This is the right-hand wall of an outdoor equipment cabinet. It carries half the equipment, the door's hinges and part of the door's seal. Origin: middle of the door opening on the body's front face; x right, y back, z up.

- Outer face at x = 300, from y = 0 to 560 and z = −300 to 315.
- Floor and top meet its inner face with 16 mm flanges. The back panel's rear face is at y = 558.8 and its edge at x = 297.6.
- The door's foam, 10 mm wide and centred on x = 279, needs a flat face at y = −19.6 that runs to z = ±283. Water outside it must drain down.
- Two hinges are welded on outside the seal at z = ±190, pin axis x = 291.8, y = −13.
- Two rack channels at z = ±195 bring 300 N.
- Two wall lugs, feet 24 × 104 mm, sit on the rear at z = ±243. The upper one pulls with 410 N.
- Outdoors, rain and sun. 1,500 a year.

The wall has to take welded fittings on three faces and also form a sealing edge, so one folded sheet does both. I use 1.2 mm DC01, laser cut and bent on a press brake, then powder coated after the body is welded.

At the rear a 26 mm flange turns inward. It gives the 24 mm lug feet a full seat and laps over the back panel, which supports it against the lugs' pull.

At the front the sheet turns inward to the opening's edge at x = 275, then forward, then outward again to x = 283. The last fold is the flat face that presses into the foam. Behind it lies an open gutter that leads water down outside the seal and gives the hinges a place to be welded. The sealing face runs on to z = ±283 so that the foam also has a seat in the corners.

The panel has no holes: its fittings are welded on, and a cable clip is glued.

The part in FreeCAD (millimetres):

```python
"""Right side."""

import FreeCAD as App
import Part
from FreeCAD import Vector

T = 1.2  # skins, bent to an inside radius of one thickness
BEND = 2 * T
HALF, DEPTH = 300, 560
TOP = 315  # the body ends inside the roof
OPENING = 275  # half the opening, both ways
FLANGE_X = OPENING + BEND  # where the sides' front flanges end
REAR_FLANGE = 26
DOOR_DEPTH, DOOR_GAP = 19, 5.5
DOOR_Y = -DOOR_GAP - DOOR_DEPTH
SKIN_Y = DOOR_Y + T
GASKET_T = 6
SQUEEZE = 2.3
LIP, LIP_RETURN = SQUEEZE - GASKET_T - SKIN_Y, 8  # the body's gutter, which the gasket seals on


def bent_sheet(points, z, height, inside_x, outside_x):
    """Extrude a sheet's profile and round its bends, inside and outside."""
    wire = Part.makePolygon([Vector(x, y, z) for x, y in points + points[:1]])
    sheet = Part.Face(wire).extrude(Vector(0, 0, height))
    for bend_x, radius in ((inside_x, T), (outside_x, BEND)):
        edges = [
            e for e in sheet.Edges
            if abs(e.Length - height) < 1e-6
            and all(abs(v.X - bend_x) < 1e-6 for v in e.Vertexes)
        ]
        sheet = sheet.makeFillet(radius, edges)
    return sheet


panel = bent_sheet(
    [
        (HALF - REAR_FLANGE, DEPTH),
        (HALF, DEPTH),
        (HALF, 0),
        (FLANGE_X, 0),
        (FLANGE_X, T),
        (HALF - T, T),
        (HALF - T, DEPTH - T),
        (HALF - REAR_FLANGE, DEPTH - T),
    ],
    -HALF, HALF + TOP, HALF - T, HALF,
)

gutter = bent_sheet(
    [
        (HALF - BEND, T),
        (OPENING, T),
        (OPENING, -LIP),
        (OPENING + LIP_RETURN, -LIP),
        (OPENING + LIP_RETURN, T - LIP),
        (OPENING + T, T - LIP),
        (OPENING + T, 0),
        (HALF - BEND, 0),
    ],
    -(OPENING + T), 2 * (OPENING + T), OPENING + T, OPENING,
)

# the sealing face runs into the corners
sealing_face = Part.makeBox(
    LIP_RETURN - BEND, T, 2 * (OPENING + LIP_RETURN),
    Vector(FLANGE_X, -LIP, -(OPENING + LIP_RETURN)),
)

result = panel.fuse(gutter).fuse(sealing_face).removeSplitter()
Part.show(result)
```
